An operator panel of about 20 kg hangs in front of a machine from this arm, and people may lean on it with another 300 N. Taking the floor of the machine's socket as datum, that socket opens upward with a vertical bore of 48.5 mm, 71 mm deep; the panel's socket has the same bore, 440 mm further out, its floor 470 mm below the datum and its mouth 36 mm above that floor. The panel's face stands 122 mm further out than the axis of its socket, its middle lies 675 mm below the datum, and its weight acts about 60 mm out from that axis. Three M8 dog screws with 5.5 mm points enter at 120 degrees in each, one of them on the machine's side, 53 mm above the upper floor and 20 mm above the lower. Three leads of up to 8 mm must run protected from socket to socket, nothing may stand more than 400 mm above the datum, and the hall is wiped down daily; twelve a year.

Both sockets take 48.3 mm pipe, so one length of it, bent twice, is arm and cable duct together, with no weld to clean. I use stainless 304 with a 3.7 mm wall; its 40.9 mm bore passes the three leads easily.

The panel's weight, 200 N, acts at 500 mm. Another 300 N down on its face, at 562 mm, brings the moment to 270 N m where the pipe leaves the machine's socket. A push of 300 N towards the machine at the panel's middle is worse: with the weight it makes about 350 N m in the first bend. With a section modulus of 5,370 mm³ that is 65 MPa, which the bend's flattening raises locally to about 150 MPa, still below the 205 MPa at which 304 yields. The face sinks by 2 to 3 mm under the first load and gives by 7 to 10 mm under the push.

The bends have a radius of 95 mm on the centre line, about twice the diameter, made over a mandrel. The top run lies 195 mm above the datum, so 100 mm of straight pipe remain below the first bend and fill the 71 mm socket. Each end has three 5.6 mm holes for the dog points, which hold the arm by form against turning and pulling out.

The model, in CadQuery:

```python
"""Panel arm. Z counts from the hall's floor: the datum, the floor of the machine's socket, is at z = 2225 (ARM_SEAT), with the socket's axis at x = y = 0. The machine is on the +Y side."""

import cadquery as cq

HEIGHT = 2200
TOP_H = 100
TOP_Z = HEIGHT - TOP_H
ARM_REACH = 440
ARM_TOP = 2420
ARM_D, ARM_WALL, ARM_BEND = 48.3, 3.7, 95  # 1 1/2 inch pipe
ARM_SEAT = 2225
ARM_SCREWS, ARM_SCREW_Z = (90, 210, 330), (128, 50)  # dog points that enter holes in the pipe: angles; heights above SWIVEL_Z and PANEL_TOP
PANEL_TOP = 1725
SWIVEL_SEAT = 30
DOG_POINTS = {4: (2.5, 2), 5: (3.5, 2.5), 8: (5.5, 4)}  # ISO 4028 by thread: diameter, length


def dog_hole(m, r, wall, angle):
    """A hole through the wall of a tube about Z, for a dog point."""
    depth = wall + 0.5
    return (
        cq.Workplane("YZ")
        .workplane(offset=r - depth)
        .circle((DOG_POINTS[m][0] + 0.1) / 2)
        .extrude(depth)
        .rotate((0, 0, 0), (0, 0, 1), angle)
    )


SWIVEL_Z = TOP_Z + TOP_H / 2

path = (
    cq.Workplane("YZ")
    .moveTo(0, ARM_SEAT)
    .lineTo(0, ARM_TOP - ARM_BEND)
    .tangentArcPoint((-ARM_BEND, ARM_TOP), relative=False)
    .lineTo(-ARM_REACH + ARM_BEND, ARM_TOP)
    .tangentArcPoint((-ARM_REACH, ARM_TOP - ARM_BEND), relative=False)
    .lineTo(-ARM_REACH, PANEL_TOP + SWIVEL_SEAT)
)

part = (
    cq.Workplane("XY", origin=(0, 0, ARM_SEAT))
    .circle(ARM_D / 2)
    .circle(ARM_D / 2 - ARM_WALL)
    .sweep(path)
)

for y, z in ((0, SWIVEL_Z + ARM_SCREW_Z[0]), (-ARM_REACH, PANEL_TOP + ARM_SCREW_Z[1])):
    for angle in ARM_SCREWS:
        part = part.cut(dog_hole(8, ARM_D / 2, ARM_WALL, angle).translate((0, y, z)))

result = part
```
